At the lower end of a 2 to 20 µL pipette, this part is the cylinder and carries the disposable tip. Heights are from its lower end, in mm.

- Tip socket: 5.2 mm at the mouth, narrowing 0.07 a mm for 10, seated 7 deep. Fitted with 20 N, pulled off with 25 N; airtight.
- Filter plug: 2.8 mm when free, pushed 4 deep from below.
- Piston: 1.8 mm, its end moving between 46 and 36. It runs through an O-ring of 1 mm cord resting at 50, squeezed 15%.
- Above the ring: a 3.8 mm support and 3.5 mm spring, then a bush with a 6.4 mm flange seated at 71, and a 6.3 mm spring pushing down with 7 N.
- Inner body: seat at 81.5, M10 x 1 thread to 91, then an 8.8 mm bore.
- A sliding collar surrounds it: 5.8 mm inside at 9, 6.9 at 63, 12.3 from 70.
- Unscrewed for washing with a 10.2 mm jaw.
- 15 to 40 °C, ethanol; 50,000 a year.

Tip, piston seal and handle all line up on this one piece, and it is taken off and washed. PVDF resists ethanol and cleaning agents. It is moulded on polished pins, with no parting line on the nose, where a ridge would leak.

- **Nose:** 4.75 mm at its end, with the socket's own taper. Seven millimetres deep the socket measures 5.2 − 0.49 = 4.71 mm, which leaves 0.04 mm of press. Grip and tightness are to be tested.
- **Seal seat:** 3.5 mm bore, so the cord has (3.5 − 1.8) / 2 = 0.85 mm. A lead-in of about 15° above it lets the O-ring slide in uncut.
- **Air passage:** 1.9 mm at its narrowest, to keep little air between piston and liquid. It widens both ways from there, so that the two pins draw out.
- **Outside:** 6.5 mm at 64 mm, inside the collar. It widens quickly only above that, where the larger spring needs room.
- **Upper end:** a 10 mm hexagon for the jaw, a 12 mm shoulder, the thread, and an 8.6 mm pilot that centres the cone.

CAD program (FreeCAD, mm):

```python
"""Tip cone."""

import math

import FreeCAD as App
import Part
from FreeCAD import Vector

FOOT = 123.5
SEAT = 2
TIP_L = 51
TIP_SEATED = 7
NOSE_D = 4.75
NOSE_TAPER = 0.07
NOSE_L = 10
NOSE = TIP_L - TIP_SEATED
CONE_SHOULDER = FOOT + SEAT - NOSE
CONE_D = 10
CONE_THREAD_L = 8
CONE_PILOT_L = 3
AIR_D = 2.7
AIR_WAIST = 24
SEAL = 50
SEAL_BORE = 3.5
SEAL_H = 1.4
BUSH = 71


def turned(*points):
    """A round piece about Z through points (r, z)."""
    corners = [Vector(r, 0, z) for r, z in points]
    face = Part.Face(Part.makePolygon(corners + corners[:1]))
    return face.revolve(Vector(0, 0, 0), Vector(0, 0, 1), 360)


def hexagon_wire(flat, z):
    """A hexagon at height z, flat from the axis to each side."""
    r = flat / math.cos(math.radians(30))
    corners = [Vector(r * math.cos(math.radians(60 * i)), r * math.sin(math.radians(60 * i)), z) for i in range(6)]
    return Part.makePolygon(corners + corners[:1])


pilot, hexagon, seat = CONE_SHOULDER + CONE_THREAD_L, CONE_SHOULDER - 7.5, SEAL + SEAL_H
top = pilot + CONE_PILOT_L

# Hexagon for the jaw
key = Part.makeLoft([hexagon_wire(CONE_D / 2, CONE_SHOULDER - 2),
                     hexagon_wire(CONE_D / 2 - 5.5 * math.tan(math.radians(0.6)), hexagon)], True, True)
# Outside, from the nose up
body = turned((0, 0), (NOSE_D / 2, 0), ((NOSE_D + NOSE_TAPER * NOSE_L) / 2, NOSE_L), (3.27, 64), (4.4, 69), (4.9, hexagon), (4.9, CONE_SHOULDER - 2), (6, CONE_SHOULDER - 2),
              (6, CONE_SHOULDER), (CONE_D / 2, CONE_SHOULDER), (CONE_D / 2, pilot - 0.6), (4.35, pilot), (4.3, top), (0, top))
# Filter seat, air passage, seal seat with a 15 degree lead-in, and spring rooms
bore = turned((0, 0), (AIR_D / 2, 0), (AIR_D / 2 - 0.05, 5), (1.12, 6), (0.94, AIR_WAIST), (1.2, SEAL), (SEAL_BORE / 2, SEAL), (SEAL_BORE / 2, seat), (2, seat + 0.95), (2.2, BUSH),
              (3.3, BUSH), (3.5, top), (0, top))
cone = body.fuse(key).removeSplitter().cut(bore)

result = cone
Part.show(result)
```
